- Guides a Wi-Fi aerial out of the top of a small drone's camera housing and props it up.
- Datum: a point on the mast's axis inside the housing; lengths run outwards. The axis leans back, 52° above level.
- Housing: two shells that part along the axis. They form a round passage 3.3 mm across up to length 2.6. At the datum it opens into a cross hollow 2.8 mm across, with 5.5 mm of total width to use.
- Aerial: a stiff 0.8 mm coaxial cable, threaded through from inside. Its last 29 mm are bared of the screen and must stay clear of metal.
- The drone lands upside down on it again and again, and children pull at it.
- 100,000 a year.

A rigid mast would snap, or lever the shells apart, the first time the drone flips. A soft one bends aside, and being non-metallic it leaves the bared aerial alone. So it is TPE, injection moulded.

A cross bar, 2.2 mm thick and 5.4 mm long, lies in the hollow between the shells; pulling on the mast pulls on that bar, not on the cable. The 3.2 mm neck fills the passage, and above it the tube steps out to 4.6 mm, so it cannot be pushed in.

The thick part runs for 11 mm, then a 2.9 mm tip goes on for 5.8 mm, so stiffness fades towards the free cable and it does not kink at one edge.

The bore is 1.0 mm at the tip and widens to about 1.4 mm at the root. That taper frees the mould's core pin and gives the cable an easy way in.

CAD program (FreeCAD, mm):

```python
"""Antenna mast."""

import FreeCAD as App
import Part
from FreeCAD import Vector
from math import radians, tan

DEEP_DRAFT = 0.6  # degrees a side, on the bore
PLAY = 0.1  # half of it is left between the shoulder and the housing
TAIL_R = 2.5
MAST_SEAT = 2.6
MAST_D, MAST_L, MAST_TIP_D, MAST_TIP_L = 4.6, 11, 2.9, 5.8
MAST_NECK_D, MAST_BAR_D, MAST_BAR_L, MAST_BORE = 3.2, 2.2, 5.4, 1.0


def slope(angle):
    return tan(radians(angle))


def make_antenna_mast():
    """A soft stepped tube that bends away from a knock; its cross bar lies in the housing's cross hollow, between the shells."""
    step, top = MAST_SEAT + PLAY / 2 + MAST_L, MAST_SEAT + MAST_L + MAST_TIP_L
    r, seat = MAST_D / 2, MAST_SEAT + PLAY / 2
    points = [(0, 0), (MAST_NECK_D / 2, 0), (MAST_NECK_D / 2, seat), (r, seat), (r - 0.1, step), (MAST_TIP_D / 2, step + 0.6), (MAST_TIP_D / 2, top), (0, top), (0, 0)]
    profile = Part.Face(Part.makePolygon([Vector(x, 0, z) for x, z in points]))
    mast = profile.revolve(Vector(0, 0, 0), Vector(0, 0, 1), 360)
    mast = mast.makeFillet(0.8, [e for e in mast.Edges if abs(e.CenterOfMass.z - step) < 0.1])
    bar = Part.makeCylinder(MAST_BAR_D / 2, MAST_BAR_L, Vector(0, -MAST_BAR_L / 2, 0), Vector(0, 1, 0))
    return mast.fuse(bar).removeSplitter().cut(mast_bore())


def mast_bore(below=TAIL_R):
    top = MAST_SEAT + MAST_L + MAST_TIP_L
    return Part.makeCone(MAST_BORE / 2 + (top + below) * slope(DEEP_DRAFT), MAST_BORE / 2, top + below, Vector(0, 0, -below))


result = make_antenna_mast()
Part.show(result)
```
